Two loose trays lie side by side on the flat floor of a stainless drawer, and must not slide when it is pulled open or slammed. Design one part that can be fixed in the middle and at both sides; three a drawer, four drawers, 300 a year.

Positions across are from the drawer's middle. Each tray is 360 mm wide, 500 mm long and 1.5 mm thick, centred at ±198 mm. At mid-length it has a tab on each side, 8 mm proud and 20 mm long, its outer corners rounded to 2 mm. The floor is flat out to ±412 mm and 514 mm long. A tray with its drills weighs about 13 kg; count on a 400 N push along the drawer. Trays are lifted out by hand, and the drawer gets oily.

The gap between the two trays is 36 mm, so a 32 mm strip leaves 2 mm to each. The same strip at ±396 mm ends exactly where the flat floor ends, so one width serves all three places.

A notch on each long edge, at mid-length, takes a tray's tab. It is 21.2 mm long and 6.6 mm deep, which gives the tab 0.6 mm of play on every side: loose enough to drop in by hand, tight enough to keep the tray in place. With notches on both edges the strip has no left or right.

It is 3 mm thick, twice the tray, so a tab cannot ride over it when the drawer is slammed. The 400 N push presses on two tabs. Each reaches 6 mm into its notch, and its rounded corner takes 2 mm of that: 400 / (2 × 4 × 1.5) = 33 MPa, which is little for stainless. I cut it 490 mm long from stainless by laser and spot-weld it to the floor of the same steel.

CAD program (build123d, mm):

```python
"""Tray guide."""

from build123d import *

STRIP, TRAY, TRAY_X = (32, 490, 3), (360, 500, 1.5), 198
TRAY_TAB, TRAY_PLAY = (8, 20), 0.6  # a tab on each side of a tray lies in a notch of its guide

wide, long, thick = STRIP
with BuildPart() as guide:
    with BuildSketch():
        with Locations((0, long / 2)):
            RectangleRounded(wide, long, 2)
        with Locations((-TRAY_X, long / 2), (TRAY_X, long / 2)):
            Rectangle(TRAY[0] + 2 * (TRAY_TAB[0] + TRAY_PLAY), TRAY_TAB[1] + 2 * TRAY_PLAY, mode=Mode.SUBTRACT)
    extrude(amount=thick)

result = guide.part
```
